A castor roller under a robotic mower turns on this pin, which spans a plastic fork. Measured from the fork's middle, the legs run from 14 to 17.3 mm on each side and have 6.1 mm holes; the roller's bore is 6.2 mm and its hub 27.2 mm long. The pin goes in from one side and must stay put without tools on the other, held by a standard E-clip for a 5 mm groove, 0.7 mm thick. If the machine lands on one castor, the roller presses with 88 N. Wet grass, soil and fertiliser reach everything here; two pins a mower make 60,000 a year.

Wet soil rules out plated steel, whose coating the roller would wear through, so the pin is stainless 304. At 60,000 a year it is headed from 6 mm wire, which wastes almost nothing.

With the load taken at mid-span, the bending moment is 88 x 31.3 / 4 = 690 N mm, and a 6 mm pin sees about 33 MPa. That is far below what the steel bears, so the fork's holes and the roller's bore settle the diameter, not strength.

The head is 10 mm across and 1.8 mm thick. It uses about 5 mm of wire, less than one diameter, so it forms without buckling. The groove starts 35 mm from the head, just outside the second leg, where the pin carries no bending. It is 0.75 mm wide for the 0.7 mm clip. The shank is 38 mm long, and its chamfered tip finds the holes.

The model, in build123d:

```python
"""Roller pin."""

import math
from build123d import *

FORK_HALF, ROLLER_PIN = 14, 6


def block(x0, y0, x1, y1, r=0):
    return [(x0, y0, r), (x1, y0, r), (x1, y1, r), (x0, y1, r)]


def turns(corners):
    """Each corner with its radius and the directions in which the outline comes and goes."""
    points = [Vector(*c[:2]) for c in corners]
    for k, c in enumerate(corners):
        yield points[k], c[2] if len(c) > 2 else 0, (points[k] - points[k - 1]).normalized(), (points[(k + 1) % len(points)] - points[k]).normalized()


def outline(corners, z=0):
    """The lines and arcs of an outline, at height z."""
    arcs = []
    for point, r, come, go in turns(corners):
        point, half = point + Vector(0, 0, z), math.radians(come.get_angle(go)) / 2
        arcs.append((point - come * r * math.tan(half), point + (go - come).normalized() * r * (1 / math.cos(half) - 1), point + go * r * math.tan(half)) if r else (point,))
    edges = []
    for this, following in zip(arcs, [*arcs[1:], arcs[0]]):
        edges += [Edge.make_three_point_arc(*this)] if len(this) == 3 else []
        edges.append(Edge.make_line(this[-1], following[0]))
    return edges


def sketch(corners):
    return Face(Wire(outline(corners)))


def spun(profile):
    """A profile of (radius, height) corners revolved about z."""
    return Solid.revolve(Plane.XZ * sketch(profile), 360, Axis.Z)


def cut(solids):
    add(solids, mode=Mode.SUBTRACT)


def headed_pin(d, length, head, groove_at, groove):
    """A pin that stands on its head's bearing face at z = 0, with a groove for an E-clip."""
    with BuildPart() as pin:
        revolve(Plane.XZ * sketch([(0, -head[1]), (head[0] / 2 - 0.4, -head[1]), (head[0] / 2, -head[1] + 0.4), (head[0] / 2, 0), (d / 2, 0), (d / 2, length - 0.5), (d / 2 - 0.5, length), (0, length)]))
        cut(spun(block(groove / 2, groove_at, d, groove_at + clip_groove(groove))))
    return pin.part


def clip_groove(groove):
    return E_CLIPS[groove][1] + 0.05


E_CLIPS = {5: (11, 0.7), 7: (14, 0.9)}  # DIN 6799: outside and thickness, by the groove's diameter
ROLLER_AXLE = dict(d=ROLLER_PIN, length=2 * FORK_HALF + 10, head=(10, 1.8), groove_at=2 * FORK_HALF + 7, groove=5)

result = headed_pin(**ROLLER_AXLE)
```
